An overhead carrier's control box sits off-centre on top of a load bar. Two identical bearers hold it; design one. Datum: the bar's centreline at its top face, x across the bar.

- The bar is a welded steel tube 60 mm wide. Its top is flat from x = -22 to 22.
- The box's flat underside spans x = -100 to 270. Its middle is at x = 85. On each bearer's centreline, M6 studs with locknuts stand 8 mm out of it at x = -70 and x = 245; the bearer must end clear of them.
- Two M6 screws enter the box from below, at x = 55 and x = 200, on the bearer's centreline.
- The box weighs about 15 kg, shared by two bearers, and is removed for repair.
- One bearer also takes an M6 earth screw from below, between the box screws and clear of the bar.
- Dry indoor tunnel, with vibration from travel.
- 80 a year.

The bearer is a short cantilever: the far screw is 170 mm beyond the bar's edge. A flat strip of S235, laser-cut from 9.53 mm plate, welds straight to the tube and needs no folding.

It is 270 × 36 mm and runs from x = -50 to 220, so it crosses the whole bar and ends 20 mm past the far screw. Half the box is about 75 N. Shared between the screws, it bends the strip at the bar's edge with about 4 N·m. Over 545 mm³ that is 8 MPa, so travel shocks have ample reserve.

Two 6.6 mm clearance holes take the box screws. The earth screw has its own M6 thread at x = 155, tapped right through the plate. Both bearers get this hole, so there is only one part to make. The corners are rounded to 6 mm.

The part in CadQuery (millimetres):

```python
"""Box bearer. x = 0 is the strip's middle, 85 mm from the bar's centreline; z = 0 lies on the bar's top face."""

import cadquery as cq

T_WALL = 9.53
CLEAR = {3: 3.4, 4: 4.5, 5: 5.5, 6: 6.6, 8: 9, 10: 11, 12: 13.5}
BEARER_L = 270
BEARER_SCREWS = (-30, 115)
BEARER_EARTH = 70


def make_box_bearer():
    return (
        cq.Workplane("XY")
        .rect(BEARER_L, 36)
        .extrude(T_WALL)
        .edges("|Z")
        .fillet(6)
        .faces(">Z")
        .workplane(origin=(0, 0, T_WALL))
        .pushPoints([(x, 0) for x in BEARER_SCREWS])
        .hole(CLEAR[6])
        .faces(">Z")
        .workplane(origin=(0, 0, T_WALL))
        .pushPoints([(BEARER_EARTH, 0)])
        .hole(6)
    )


result = make_box_bearer()
```
